On each side of the drone, a battery tray stands on a bar between two legs. This note covers the bar.

Datum is its middle. The legs' axes are 245 mm to each side. Each leg carries a fitting with a round socket, 25.2 mm in bore, that faces the middle; its mouth is 58 mm from the leg's axis and its bottom 29 mm. The tray rests on two posts 139 mm from the middle. Post and tray are held by an M5 bolt that passes up through the bar, and the post's foot is hollowed for a 25 mm round.

Battery and tray weigh about 15 kg; reckon with 2 g, shared by the posts. It is outdoors and gets wet. Every gram counts on this aircraft. Quantity: 80 a year.

Sockets and posts both ask for a 25 mm round, so I saw the bar from 6061 tube and only have to choose its wall and length.

Each post brings 15 x 9.81 x 2 / 2 = 147 N, 106 mm from the leg's axis, which bends the bar with 15.6 N m. The weakest place is at the bolt holes, since they cut the top and bottom of the tube, where the stress is highest. With a 1.2 mm wall, about 360 mm³ of section modulus is left there, and the stress is 43 MPa. A heavier wall would only add mass.

The length of 432 mm reaches the bottom of both sockets, so each end has its full 29 mm of glue, with a 0.1 mm line all round. Two upright 5.5 mm holes, 278 mm apart, pass the bolts. The bar is anodised all over.

The model, in build123d:

```python
"""Battery bar."""

from functools import cache
from build123d import *

CLEAR = {3: 3.4, 4: 4.5, 5: 5.5, 6: 6.6, 8: 8.5}
WAIST_Y = 245
ROD_D = 25
ROD_WALL = 1.2
TEE_SEAT = 29
TRAY_POST_Y = 139
UNDER = (Align.CENTER, Align.CENTER, Align.MAX)


def drill(d, depth, *places):
    with Locations(*places):
        Cylinder(d / 2, depth, align=UNDER, mode=Mode.SUBTRACT)


def rod(half, holes=()):
    with BuildPart() as tube:
        with BuildSketch(Plane.YZ):
            Circle(ROD_D / 2)
            Circle(ROD_D / 2 - ROD_WALL, mode=Mode.SUBTRACT)
        extrude(amount=half, both=True)
        for x in holes:
            drill(CLEAR[5], ROD_D, (x, 0, ROD_D / 2))
    return tube.part


@cache
def make_battery_bar():
    return rod(WAIST_Y - TEE_SEAT, (-TRAY_POST_Y, TRAY_POST_Y))


result = make_battery_bar()
```
